The narrow pane of our glass fence has a bare top edge where people rest their hands. Please cover it. The glass is 10 thick, and its top edge runs level between two posts whose faces are 510 apart. The posts are 50 deep, centred on the glass, and end 10 above its edge. Stay below their tops and inside their depth.

The glass is toughened and can't be drilled, and the cover has to go on from above after the pane is in. It gets leaned on and wiped down. Twelve a year, though the same cover in another length is used on wider panes.

Because other lengths are wanted too, a constant section sawn to size is the obvious form. I extrude it in 6063-T6 and anodise it.

The section is 24 wide and 16 high with a groove 8 deep. I set it on silicone rubber pads 1 mm thick, because without them bare metal would sit on the edge of the glass. So its legs reach 7 mm down the glass, and its top comes 9 over the edge, 1 below the post tops. The groove is 13 wide, which leaves 1.5 mm a side for the silicone that holds the cover. A groove of 10.4 would leave 0.2, which is too little: glass sold as 10 may be 10.3 thick, and toughening may bow it by 3 mm a metre, or 1.5 over this length. Such a pane takes up 11.8, and the cover wouldn't go on. On the widest pane the cover is 1998 long, and over that length the glass may bow by 6, more than the groove has room for. But some 42 N at its middle bends so long a cover by 6 mm, so it is pressed to the curve of the glass by hand, and rubber spacers beside the glass keep it there while the silicone sets.

The two legs are 5.5 thick, so they don't spread when someone leans on them. The upper edges have 2 mm chamfers because hands rest there. Cut to 508 mm, it has 1 mm of play at each post and drops in from above.

The part in build123d (millimetres):

```python
"""Short top channel."""

from build123d import *

FENCE_POST = 50
PANE_T = 10
PANE_SPANS = (2050, 1090, 560)
TOP_CHANNEL = (24, 16, 8)  # wide, high, depth of its groove, which sits on pads 1 mm thick


def outline(points):
    """A polygon; a third number rounds that corner."""
    with BuildSketch() as shape:
        Polygon(*[p[:2] for p in points], align=None)
        for x, y, radius in (p for p in points if len(p) == 3):
            fillet(shape.vertices().sort_by_distance((x, y, 0))[0], radius)
    return shape.sketch


def top_channel_section():
    w, h, groove = TOP_CHANNEL
    gap = PANE_T / 2 + 1.5  # room for silicone, and for glass that is thick or bowed
    half = [(gap, 0), (gap, -groove), (w / 2, -groove), (w / 2, h - groove - 2), (w / 2 - 2, h - groove)]
    return half + [(-x, y) for x, y in half[::-1]]


pane_span = PANE_SPANS[2]

with BuildPart() as part:
    extrude(outline(top_channel_section()), (pane_span - FENCE_POST - 2) / 2, both=True)

result = part.part
```
